We need a cover that keeps stray goods out of the gap between belt and side plate, at the knee where a conveyor turns from level to 41° upward. It is for the left side.

Measure out along each arm from the corner of the rails' top faces, heights square to them, widths from the centreline, in mm.

- Side plate: inner face 300 wide, top edge 62 high, from 88 out on the level arm to 128 on the slope. Its holes for M5 are 46 high, 68 out on the level arm and 108 on the slope.
- Belt: edge at 250.
- Wheels 50 across, reaching 254 wide: axes 68 out and 22 high on each arm, and one on the bisector, 34.3 above the corner. The level arm's has a 60 flange, reaching 259. Hexagon stubs, 19 across flats, run from them to the plate.
- Slope's guard: outer face at 247, starting 98 out.

The load is one stray 1 kg pack. Indoors, dry. 60 a year.

The gap to close is 50 mm wide, from the plate's face at 300 to the belt's edge at 250. A roof 50 wide does it. It starts 0.5 mm off the plate and ends at 249.5, which leaves 2.5 mm to the guard beside it.

The roof is 3 mm S235 sheet, laser cut and folded by 41° at the knee. Its top is flush with the plate's edge, 62 high. At the fold its underside still clears the middle wheel by about 4 mm.

Two tabs, 40 wide, fold down against the plate's inner face. They are 26 deep and end 36 high. The stub under the level arm's tab reaches 33 with its hexagon's corner, so 3 mm remain. Each tab has a 6.4 mm hole for an M5 clinch nut, so the screws go in from outside and nobody has to hold a nut among the wheels. A slot 3 mm wide on each tab's inner side keeps its fold from tearing the roof. The cover is powder coated.

The part in OpenSCAD (millimetres):

```openscad
// Knee cover, left side. x = 0 is the side plate's inner face, with +x toward the belt.
// y = z = 0 is the corner of the rails' top faces, and z runs up the knee's bisector.
// s is the way out along an arm, negative on the level one; n is the height square to it.

$fn = 96;

SLOPE = 41;
LOWER_PLATE = [-88, 128, 62];  // s of both ends, n of the top
COVER_T = 3;
COVER_W = 51;
TAB_W = 40;
TAB_H = 26;
TAB_HOLE = 16;
COVER_INSET = 0.5;  // off each side of COVER_W, so that the roof's outer edge stands clear of the plate
LOWER_TABS = [LOWER_PLATE[0] + TAB_W / 2, LOWER_PLATE[1] - TAB_W / 2];
CLINCH_HOLE = 6.4;  // clinch nut M5
HALF_SLOPE = SLOPE / 2;

before = LOWER_PLATE[0];
after = LOWER_PLATE[1];
top = LOWER_PLATE[2];
root = 3 * COVER_T;
middle = COVER_W / 2;
eps = 0.01;

// A place on either arm of the knee, in the plane of its plate; s = 0 is the mitre.
function knee_point(s, n) =
    let (a = sign(s) * HALF_SLOPE)
    s == 0 ? [0, n / cos(HALF_SLOPE)]
           : [s * cos(a) - n * sin(a), s * sin(a) + n * cos(a)];

// Unit normal on the left of the way from a to b.
function left(a, b) = [a.y - b.y, b.x - a.x] / norm(b - a);

// Section of sheet, folded once, that lies left of the three points; the inside radius is one thickness.
module folded(points, t) {
    steps = 24;
    l1 = left(points[0], points[1]);
    l2 = left(points[1], points[2]);
    d = cross(l1, l2) > 0 ? 2 * t : -t;  // from the line to the centre of the bend
    centre = points[1] + (l1 + l2) * d / (1 + l1 * l2);
    a1 = atan2(l1.y, l1.x);
    a2 = atan2(l2.y, l2.x);
    arc = [for (i = [0:steps]) let (a = a1 + (a2 - a1) * i / steps) [cos(a), sin(a)]];

    polygon(concat(
        [points[0]],
        [for (i = [0:steps]) centre - d * arc[i]],
        [points[2], points[2] + t * l2],
        [for (i = [steps:-1:0]) centre + (t - d) * arc[i]],
        [points[0] + t * l1]
    ));
}

module knee_arm(s) {
    rotate([sign(s) * HALF_SLOPE, 0, 0])
        translate([0, s, 0])
            children();
}

module tab() {
    difference() {
        rotate([90, 0, 0])
            linear_extrude(TAB_W, center = true)
                folded([[root + eps, top], [0, top], [0, top - TAB_H]], COVER_T);
        translate([0, 0, top - TAB_HOLE])
            rotate([0, 90, 0])
                cylinder(d = CLINCH_HOLE, h = 2 * COVER_T + 2 * eps, center = true);
    }
}

module roof() {
    translate([middle, 0, 0])
        rotate([90, 0, 90])
            linear_extrude(COVER_W - 2 * COVER_INSET, center = true)
                folded([for (s = [after, 0, before]) knee_point(s, top)], COVER_T);
}

union() {
    difference() {
        roof();
        // bend reliefs
        for (s = LOWER_TABS)
            knee_arm(s)
                translate([0, 0, top])
                    cube([2 * root, TAB_W + 2 * COVER_T, 4 * COVER_T], center = true);
    }
    for (s = LOWER_TABS)
        knee_arm(s)
            tab();
}
```
